A tiny tube pump needs a frame that ties motor, bearing plate and pressure shoe together. Measure x along the shaft from the motor's face, y and z from the shaft. The motor has a 4 mm boss and two M1.6 threads at z = ±4.5. The rotor, 18 mm across, turns between x = 4.4 and 12.5. The deck lies at z = -19.5, with M2 screws coming up at x = 2.5 and 10, y = -1, and a fence 3 mm high behind the foot at y = 6.5. The bearing plate bolts on at x = 13.4 with two M2 screws at y = -5.5 and 3.5, z = -17.1. The shoe is pressed at x = 9, z = 0 with 10 N, which a flat at y = -8.5, the bearing plate and the tube share, and located by two 2.02 mm pins at x = 2, z = -8.5 and 12.5. A latch hooks 1.3 mm over the top at z = 15.5 and pulls back with the same 10 N at y = 6.5. The tube's gap, 0.75 mm, depends on the flat. 100 a year.

The flat's distance from the shaft sets how hard the tube is squeezed, and a few hundredths matter in a 0.75 mm gap. That rules out a printed part, so the bracket is milled from aluminium, with the cross holes drilled in a jig.

It is an L. The upright cheek is 4 mm thick and passes the rotor with 0.4 mm to spare. The motor screws' heads are sunk 1.6 mm into it so that they can't rub. The foot is 4.5 mm thick and ends at x = 13.4, where its end face takes the bearing plate.

The shoe pushes on the cheek and, by the bearing plate, on the foot; the latch pulls back on the cheek's far edge. So the two forces of 10 N cancel inside the bracket, but the latch pulls about 15 mm above the shoe's push, and that couple, 10 x 15 = 150 N mm, goes into the deck. The foot bears on its front edge, 7.5 mm from the deck screws, which hold 150 / 7.5 = 20 N between them. Until the latch drops in, the deck takes the whole push, by the fence and with about 10 x 19.5 / 7.5 = 26 N in the screws. Either is little for two M2. Bending is trivial: the latch's pull alone, 30.5 mm above the foot, gives 10 x 30.5 / (4 x 15² / 6) = 2 MPa. The deck screw under the cheek has a blind thread 5.5 mm deep; the other goes through the foot.

CAD program (FreeCAD, mm):

```python
"""Pump bracket."""

import math
import FreeCAD as App
import Part
from FreeCAD import Vector

DECK_Z = 22
DECK_T = 2
DECK_TOP = DECK_Z + DECK_T
M2_DEEP = 5.5
PUMP = (20.5, 42, 43.5)
CHEEK_T, CHEEK_Y, CHEEK_TOP = 4, (-8.5, 6.5), 15.5
FOOT_Z, FOOT_T = DECK_TOP - PUMP[2], 4.5
BEARER_X = (13.4, 17.4)
BEARER_Y = (-5.5, 3.5)
BEARER_SCREW_Z = FOOT_Z + 2.4
PUMP_FOOT_SCREWS = [(x, sum(CHEEK_Y) / 2) for x in (2.5, 10)]
MOTOR_SCREW_R = 4.5
MOTOR_BOSS_D = 4
MOTOR_GRIP = 2.4
STOP_PIN_Z = (-8.5, 12.5)
STOP_PIN_DEEP = 4.5
CLEAR = {1.6: 1.8, 2: 2.4, 3: 3.4}
DOWEL_FIT = 2

X, Y, Z = Vector(1, 0, 0), Vector(0, 1, 0), Vector(0, 0, 1)


def rod(d, length, at, axis):
    """A round hole from the place at, along axis."""
    return Part.makeCylinder(d / 2, length, at, axis)


def drilled(d, deep, at, axis, point=118):
    """A blind drilled hole that goes from the place at, along axis."""
    tip = d / 2 / math.tan(math.radians(point / 2))
    cone = Part.makeCone(d / 2, 0, tip, at + axis * deep, axis)
    return rod(d, deep, at, axis).fuse(cone)


def tapped_m2(deep, at, axis):
    return drilled(1.6, deep + 1.2, at, axis).fuse(rod(2, deep, at, axis))


def span(half):
    return (-half, half)


def bracket_section():
    """The bracket's L, in x and z."""
    top = FOOT_Z + FOOT_T
    return [(0, FOOT_Z), (BEARER_X[0], FOOT_Z), (BEARER_X[0], top), (CHEEK_T, top), (CHEEK_T, CHEEK_TOP), (0, CHEEK_TOP)]


points = [Vector(x, CHEEK_Y[0], z) for x, z in bracket_section()]
outline = Part.makePolygon(points + points[:1])
bracket = Part.Face(outline).extrude(Vector(0, CHEEK_Y[1] - CHEEK_Y[0], 0))

holes = [rod(MOTOR_BOSS_D + 0.05, CHEEK_T, Vector(0, 0, 0), X)]
for z in span(MOTOR_SCREW_R):
    holes.append(rod(CLEAR[1.6], CHEEK_T, Vector(0, 0, z), X))
    holes.append(rod(3.4, CHEEK_T - MOTOR_GRIP, Vector(MOTOR_GRIP, 0, z), X))
holes.append(tapped_m2(M2_DEEP, Vector(*PUMP_FOOT_SCREWS[0], FOOT_Z), Z))
holes.append(rod(2, FOOT_T, Vector(*PUMP_FOOT_SCREWS[1], FOOT_Z), Z))
for y in BEARER_Y:
    holes.append(tapped_m2(M2_DEEP, Vector(BEARER_X[0], y, BEARER_SCREW_Z), -X))
for z in STOP_PIN_Z:
    holes.append(drilled(DOWEL_FIT, STOP_PIN_DEEP + 0.6, Vector(CHEEK_T / 2, CHEEK_Y[0], z), Y))

for hole in holes:
    bracket = bracket.cut(hole)

result = bracket.removeSplitter()
Part.show(result)
```
